- A toy robot's arm is posed by hand, from 45° back to 120° forward of hanging. This is its front half, and it must limit that swing.
- Datum: the shoulder axis, which runs sideways. The fingertip hangs 103 mm below it.
- Torso bore: 14.25 mm, through a wall about 4 mm thick. It is split: the torso's front and back halves close round the peg. Behind the wall there is free room to a radius of 11.1 mm.
- Two ledges lie in that room, both clear of a radius of 8.5 mm. The front one has its top level with the axis, the rear one 5.4 mm below it.
- A rubber ring of 1.5 mm cord, 11.5 mm inside, gives friction in the bore.
- The rear half has three sockets, 5.1 mm wide and 1 mm deep, with screws coming through from behind. They lie 50, 65 and 84 mm from the robot's middle: the first 7 mm above the axis, the others 52 and 80 mm below it.
- Load: 10 N at the fingertip against either stop.
- 200,000 a year, indoors.

The swing has to stop inside the torso, where nothing shows. A lug on the peg's flange does it. The flange is 16.4 mm across, and the lug reaches a radius of 10.8 mm, inside the free 11.1 mm. With the arm hanging, the lug reaches from straight up to 45° forward. Swung 45° back, its front flank lies flat on the front ledge. Swung 120° forward, its other edge meets the rear ledge.

At the backward stop, 10 N × 103 mm over a 9.65 mm lever gives 107 N on about 2.3 x 2.35 mm, or 20 MPa. ABS carries that. The forward stop lands on a corner and needs a test.

It is injection moulded with 1.5 mm walls. The wall behind the peg is 3.4 mm thick, and slanting ribs stiffen the open upper arm. Three blind 5 mm bosses enter the rear half's sockets by 1 mm, so no screw shows in front.

CAD program (CadQuery, mm):

```python
"""Right arm front, drawn in its place on the robot, which faces -y and stands on z = 0 with its middle at x = 0.
The shoulder axis runs along x at y = 0, z = 159. The left arm's front is built first, at +x, and then mirrored."""

import math
import cadquery as cq

WALL = 1.5
DRAFT = 1.5
PILOT_D = 1.9
BOSS_D = 5
SPIGOT = 1
NECK_Z = 165.2
SHOULDER_X, SHOULDER_Z, SHOULDER_RANGE = 35.8, 159, (-45, 120)
PEG_D = 14
PEG_BORE = 5.6
PEG_LENGTH = 4.5
FLANGE_D, FLANGE_T = 16.4, 2.6
LUG_R = 10.8
GROOVE_D, GROOVE_W, GROOVE_AT = 11.8, 2, 2.3
WRIST, ARM_TILT = (75, 86), 14  # the forearm's rows run up from the wrist, leaning in by ARM_TILT
PAULDRON = [(SHOULDER_X, 134.3, 171.5, 15.5, 0.72), (45, 133.5, 175.5, 17.5, 0.7), (55, 135, 177, 18, 0.68), (63, 139, 175, 16.5, 0.66),
            (69, 143, 168, 13, 0.62), (73, 146, 160, 8.5, 0.6), (74.5, 148, 155, 4.5, 0.6)]
ARCH = [(45.5, 128), (47.8, 141), (52, 152), (58.5, 156.7), (63, 152.5), (70.5, 149.5), (80, 149.5), (80, 128)]
STRIPE = [(37, 160.6), (47.5, 160.8), (49, 159.3), (59.5, 163.3), (69.5, 178), (62.5, 181), (54, 167), (47, 163.9), (37, 163.7)]
PAULDRON_PANEL = [(37, 158.6), (46, 158.6), (46.8, 156), (42, 148.5), (37, 146.5)]
PAULDRON_RIM = [(59, 159.5), (66, 157.8), (77, 154), (77, 148), (59, 148)]
ARM = [(5, -20, 18, 16, 0.66), (20, -20.6, 16.5, 16.3, 0.66), (31, -18.4, 12.5, 14.5, 0.64), (38, -16.2, 9, 12.5, 0.62),
       (45, -13.5, 7.3, 11, 0.6), (53, -12, 6, 10.5, 0.6), (63, -14, 6.7, 11.3, 0.6), (78, -12, 8, 11.5, 0.6)]
CUFF = [(0, -18.3, 19.8, 16.3, 0.68), (9.5, -21.6, 21.9, 18.3, 0.68)]
FIN = [(5, 2, 20.3, 13.6, 0.68), (19, 3, 20.2, 13, 0.7), (26, 5, 19.6, 11.8, 0.72), (30, 6, 17.5, 10, 0.72)]
FIN_PLATE = [(4.5, 8), (12.5, 8), (11.5, 17.5), (5.5, 17)]
ELBOW_PLATE = [(-12, 39), (-9.5, 33.5), (-5, 31.3), (0.5, 32.3), (4.3, 36), (5.5, 43.5), (-3, 40.5)]
ELBOW_SPUR = [(4, 38), (8, 28.5), (17, 28.5), (7.7, 54), (4.7, 52)]
FIST = [(-30.5, -3, 3, 5, 0.6), (-28.5, -7, 7.5, 8.5, 0.62), (-22, -12.3, 14, 11.5, 0.66), (-15.5, -15, 17, 13, 0.7),
        (-8, -17.2, 17.7, 13.5, 0.72), (5, -15.2, 16.9, 13, 0.72)]
CLAW_GAP = [(-3.8, -9), (-0.7, -9), (0.3, -15.5), (-3.8, -22.5), (-4.6, -27), (-2, -36), (-24, -30), (-20, -19), (-10.5, -21.8), (-6.5, -20.6), (-4.6, -16.3)]
KNUCKLE_PLATE = [(13.5, -10.5), (21, -11.5), (21, -5.5), (13.5, -6.3)]
FINGER_LINES = [[(-20, -13.3), (-3, -13.3), (-3, -12.5), (-20, -12.5)], [(-2, -17), (17, -23), (17, -22.1), (-2, -16.1)]]
ARM_SCREWS = [(50, 166), (65, 107), (84, 79)]
ARM_PAD, RIB_T = (39.2, 147), 1.15  # x and lowest z of the thick wall behind the peg
ARM_RIBS = [((37, 165), (67, 145.3)), ((67, 147), (48, 129)), ((48, 132), (80, 117.2)), ((37, 153), (69, 134.4)), ((69, 136), (50, 116))]


def tan(degrees):
    return math.tan(math.radians(degrees))


def oblong(a0, a1, b0, b1):
    return [(a0, b0), (a1, b0), (a1, b1), (a0, b1)]


def band(start, end, width):
    """A straight strip between two points."""
    return turned(oblong(0, math.dist(start, end), -width / 2, width / 2), math.degrees(math.atan2(end[1] - start[1], end[0] - start[0])), start)


def turned(points, degrees, about=(0, 0)):
    c, s = math.cos(math.radians(degrees)), math.sin(math.radians(degrees))
    return [(about[0] + a * c - b * s, about[1] + a * s + b * c) for a, b in points]


def through(rows):
    """The sizes at any b, on curves that pass through the rows and never overshoot them."""
    marks = [row[0] for row in rows]
    rates = [[(v - u) / (q[0] - p[0]) for u, v in zip(p[1:], q[1:])] for p, q in zip(rows, rows[1:])]
    slopes = [rates[0], *([2 * u * v / (u + v) if u * v > 0 else 0 for u, v in zip(p, q)] for p, q in zip(rates, rates[1:])), rates[-1]]

    def sizes(b):
        k = min(max(sum(mark <= b for mark in marks) - 1, 0), len(rows) - 2)
        h = marks[k + 1] - marks[k]
        t = (b - marks[k]) / h
        return [(1 + 2 * t) * (1 - t) ** 2 * u + t * (1 - t) ** 2 * h * p + t * t * (3 - 2 * t) * v + t * t * (t - 1) * h * q
                for u, v, p, q in zip(rows[k][1:], rows[k + 1][1:], slopes[k], slopes[k + 1])]

    return sizes


def inset(rows, wall):
    """Rows at even steps along the outline, moved inward by wall (outward if it is negative)."""
    sizes, first, last = through(rows), rows[0][0], rows[-1][0]
    pick = min if wall > 0 else max

    def row(b):
        ring = [(sizes(b + wall * math.sin(t)), wall * math.cos(t)) for t in (k * math.pi / 40 for k in range(-20, 21))
                if first - 1e-6 <= b + wall * math.sin(t) <= last + 1e-6]
        return (b, -pick(-s[0] - w for s, w in ring), pick(s[1] - w for s, w in ring), max(pick(s[2] - w for s, w in ring), 0.6),
                sizes(min(max(b, first), last))[3])

    fine = [row(first + wall + (last - first - 2 * wall) * k / 200) for k in range(201)]
    run = [0]
    for p, q in zip(fine, fine[1:]):
        run.append(run[-1] + math.hypot(q[0] - p[0], max(abs(v - u) for u, v in zip(p[1:4], q[1:4]))))
    count = 2 if len(rows) == 2 else min(max(round(run[-1] / 4.5), 3 * len(rows) // 2), 26)
    even = through([(s, r[0]) for s, r in zip(run, fine)])
    return [row(even(run[-1] * k / (count - 1))[0]) for k in range(count)]


class Half:
    """One side of a parting plane: a and b run in the plane, and the height d along the mould's pull."""

    def __init__(self, plane, side=1):
        self.plane, self.side = plane, side
        self.pull = plane.zDir * side

    def at(self, a, b, d=0.0):
        return self.plane.toWorldCoords((a, b, self.side * d))

    def skin(self, rows, wall=0.0):
        """A smooth, drafted body through the rows; with wall, the room inside it. It starts a little under the parting."""
        under = 1 + max(row[3] for row in rows) / 50 + wall / 5
        rows, wires = inset(rows, wall), []
        for k, (b, a0, a1, high, full) in enumerate(rows):
            before, after = rows[max(k - 1, 0)], rows[min(k + 1, len(rows) - 1)]
            lean = tan(DRAFT) * min(math.hypot(1, max(abs(after[i] - before[i]) for i in (1, 2)) / (after[0] - before[0])), 3)
            tilt = tan(DRAFT) * (1 - 2 * (b - rows[0][0]) / (rows[-1][0] - rows[0][0]))
            mid, half = (a0 + a1) / 2, (a1 - a0) / 2
            knee = full * (high + under) - under
            poles = [(half + lean * under, -under), (half - lean * knee, knee), (full * (half - lean * high), high), (0, high)]
            right, left = ([self.at(mid + s * a, b + tilt * d, d) for a, d in poles] for s in (1, -1))
            wires.append(cq.Wire.assembleEdges([cq.Edge.makeBezier(right), cq.Edge.makeBezier(left[::-1]), cq.Edge.makeLine(left[0], right[0])]))
        return cq.Solid.makeLoft(wires)

    def wire(self, outline, d, grow=0.0, r=0.0):
        """The outline at height d, grown all round, with corners of radius r."""
        points = [cq.Vector(a, b) for a, b in outline]
        if sum(p.cross(q).z for p, q in zip(points, points[1:] + points[:1])) < 0:
            points.reverse()
        corners = []
        for before, p, after in zip(points[-1:] + points, points, points[1:] + points[:1]):
            u, v = (p - before).normalized(), (after - p).normalized()
            bend = math.atan2(u.cross(v).z, u.dot(v))
            out = cq.Vector(u.y + v.y, -u.x - v.x).normalized()
            tip, slope = p + out * (grow / math.cos(bend / 2)), abs(math.tan(bend / 2))
            if not r or abs(bend) < 0.05:
                corners.append([tip])
                continue
            way = math.copysign(1, bend)
            radius = max(min(r, 0.45 * min((p - before).Length, (after - p).Length) / slope) + way * grow, 0.2)
            corners.append([tip - u * (radius * slope), tip - out * (way * radius * (1 / math.cos(bend / 2) - 1)), tip + v * (radius * slope)])
        corners, edges = [[self.at(p.x, p.y, d) for p in corner] for corner in corners], []
        for corner, following in zip(corners, corners[1:] + corners[:1]):
            edges += [cq.Edge.makeThreePointArc(*corner)] if len(corner) > 1 else []
            edges.append(cq.Edge.makeLine(corner[-1], following[0]))
        return cq.Wire.assembleEdges(edges)

    def loft(self, levels, r=0.0):
        """A body through (outline, height, growth) levels."""
        return cq.Solid.makeLoft([self.wire(*level, r) for level in levels], True)

    def prism(self, outline, d0=-3, d1=40, grow=0.0, r=0.0, draft=DRAFT, true_at=0.0):
        """An outline drawn out along the pull. It narrows with the height, or widens if the draft is negative."""
        return self.loft([(outline, d, grow - (d - true_at) * tan(draft)) for d in (d0, d1)], r)

    def pin(self, a, b, d0, d1, diameter, draft=0.0):
        """A round pin of this diameter at d0 that widens toward d1 by the draft."""
        base, length = self.at(a, b, d0), d1 - d0
        if not draft:
            return cq.Solid.makeCylinder(diameter / 2, length, base, self.pull)
        return cq.Solid.makeCone(diameter / 2, diameter / 2 + length * tan(draft), length, base, self.pull)

    def rib(self, outline, top, root=40):
        """A rib or pad inside a shell, true at its free edge."""
        return self.prism(outline, top, root, draft=-0.75, true_at=top)


FRONT = Half(cq.Plane((0, 0, 0), xDir=(1, 0, 0), normal=(0, -1, 0)))
FOREARM_HALF = Half(cq.Plane((WRIST[0], 0, WRIST[1]), xDir=(1, 0, tan(ARM_TILT)), normal=(0, -1, 0)))
PAULDRON_HALF = Half(cq.Plane((0, 0, 0), xDir=(0, 0, 1), normal=(0, 1, 0)), -1)


def group(solids):
    return cq.Workplane().newObject(solids)


def raised(body, prisms):
    """The parts of a slightly larger skin that stand as plates."""
    return group([solid for prism in prisms for solid in body.intersect(prism).Solids()])


def sunk(body, prisms):
    """What lines and fields cut away, down to a slightly smaller skin."""
    return group([solid for prism in prisms for solid in prism.cut(body).Solids()])


def bosses(places, meet=-SPIGOT):
    """Screw bosses that rise from the shell to the height meet."""
    return [FRONT.pin(a, b, meet, 40, BOSS_D, 0.75) for a, b in places]


def pilots(places, shell, meet=-SPIGOT, deepest=18):
    """Their pilot holes, cored down to the wall."""

    def height(a, b):
        line = cq.Edge.makeLine(FRONT.at(a, b, -5), FRONT.at(a, b, 60))
        return max((v.Center() - FRONT.at(a, b)).dot(FRONT.pull) for v in line.intersect(shell.val()).Vertices())

    holes = []
    for a, b in places:
        skin = min(height(a + da, b + db) for da, db in ((0.7, 0.6), (-0.7, 0.6), (0.7, -0.6), (-0.7, -0.6)))
        holes.append(FRONT.pin(a, b, meet - 1, min(round(skin - WALL, 1), meet + deepest), PILOT_D + 0.02, -0.5))
    return group(holes)


SHOULDER = cq.Plane((SHOULDER_X, 0, SHOULDER_Z), xDir=(0, 0, 1), normal=(-1, 0, 0))
ARM_LUG = [(0, 0), *turned([(0, -2 * LUG_R)], -SHOULDER_RANGE[0]), (2 * LUG_R, 4)]


def revolved(profile):
    """A turned shape from (radius, height) points about the shoulder's axis."""
    plane = cq.Plane((SHOULDER_X, 0, SHOULDER_Z), xDir=(0, 1, 0), normal=(0, 0, 1))
    return cq.Workplane(plane).polyline(profile).close().revolve(360, (0, 0, 0), (0, 1, 0))


def peg():
    """The shoulder's flanged peg, with the groove for its friction ring. The front half has the stop lug."""
    r, groove, end = PEG_D / 2, GROOVE_D / 2, PEG_LENGTH + FLANGE_T
    stub = revolved([(0, -1), (r, -1), (r, GROOVE_AT - GROOVE_W / 2), (groove, GROOVE_AT - GROOVE_W / 2 + 0.05),
                     (groove, GROOVE_AT + GROOVE_W / 2 - 0.05), (r, GROOVE_AT + GROOVE_W / 2), (r, PEG_LENGTH),
                     (LUG_R, PEG_LENGTH + 0.12), (LUG_R, end - 0.16), (1.5, end), (0, end)])
    lug = cq.Workplane(SHOULDER).polyline(ARM_LUG).close().extrude(end + 2)
    ring = (
        cq.Workplane(SHOULDER)
        .workplane(offset=PEG_LENGTH - 0.5)
        .circle(LUG_R + 1)
        .circle(FLANGE_D / 2)
        .extrude(FLANGE_T + 1)
        .cut(lug)
    )
    return stub.cut(ring)


def peg_bore():
    """Cores the peg out."""
    return revolved([(0, -4.5), (PEG_BORE / 2, -4), (PEG_BORE / 2, PEG_LENGTH + FLANGE_T + 0.3), (0, PEG_LENGTH + FLANGE_T + 0.6)])


def arch(wall=0.0):
    """The opening under the pauldron, from which the upper arm comes."""
    return FRONT.prism(ARCH, grow=wall, r=2, draft=-DRAFT)


def arm_bodies(wall):
    """Pauldron, arm, fin, cuff and fist as one body; with wall, the room inside."""
    limb = FOREARM_HALF
    claw_gap = limb.loft([(CLAW_GAP, -3, wall - 0.1), (CLAW_GAP, 7, wall + 0.3), (CLAW_GAP, 11, wall + 1), (CLAW_GAP, 15, wall + 3.2)], r=2)
    fist = cq.Workplane(obj=limb.skin(FIST, wall)).cut(claw_gap)
    return (
        cq.Workplane(obj=PAULDRON_HALF.skin(PAULDRON, wall))
        .cut(arch(wall))
        .union(limb.skin(ARM, wall))
        .union(limb.skin(FIN, wall))
        .union(limb.skin(CUFF, wall))
        .union(fist)
    )


def arm_shell(inserts):
    limb = FOREARM_HALF
    # a thick wall behind the peg, and crossed ribs that keep the open half of the upper arm from twisting
    bracing = (
        cq.Workplane(obj=FRONT.rib(oblong(SHOULDER_X, ARM_PAD[0], ARM_PAD[1], NECK_Z + 15), -3, 24))
        .union(group([FRONT.rib(band(*rib, RIB_T), 0.3, 22) for rib in ARM_RIBS]))
    )
    room = arm_bodies(WALL).cut(group([*inserts, *bracing.solids().vals()]))
    below = cq.Workplane("XZ").rect(600, 600).extrude(-60)
    return (
        arm_bodies(0)
        .union(raised(PAULDRON_HALF.skin(PAULDRON, -1), [FRONT.prism(STRIPE, d1=25, true_at=15)]))
        .union(raised(PAULDRON_HALF.skin(PAULDRON, -0.6), [FRONT.prism(PAULDRON_PANEL, d1=25, r=1, true_at=15),
                                                           FRONT.prism(PAULDRON_RIM, -2.8, 25, true_at=15).cut(arch(0.5))]))
        .union(raised(limb.skin(ARM, -1.3), [limb.prism(plate, -2.6, 20, r=1, true_at=10) for plate in (ELBOW_SPUR, ELBOW_PLATE)]))
        .union(raised(limb.skin(ARM, -0.8), [limb.prism(FIN_PLATE, d1=20, true_at=13)]))
        .union(raised(limb.skin(FIST, -0.7), [limb.prism(KNUCKLE_PLATE, d1=20, true_at=8)]))
        .cut(sunk(limb.skin(FIST, 0.35), [limb.prism(line, -2.5, 16, draft=-0.75) for line in FINGER_LINES]))
        .union(peg())
        .cut(below)
        .cut(room)
        .cut(peg_bore())
    )


def make_left_arm_front():
    shell = arm_shell(bosses(ARM_SCREWS))
    holes = pilots(ARM_SCREWS, shell)
    return shell.union(group([FRONT.pin(a, b, -SPIGOT, 0, BOSS_D) for a, b in ARM_SCREWS])).cut(holes)


piece = make_left_arm_front()

result = piece.mirror("YZ")
```
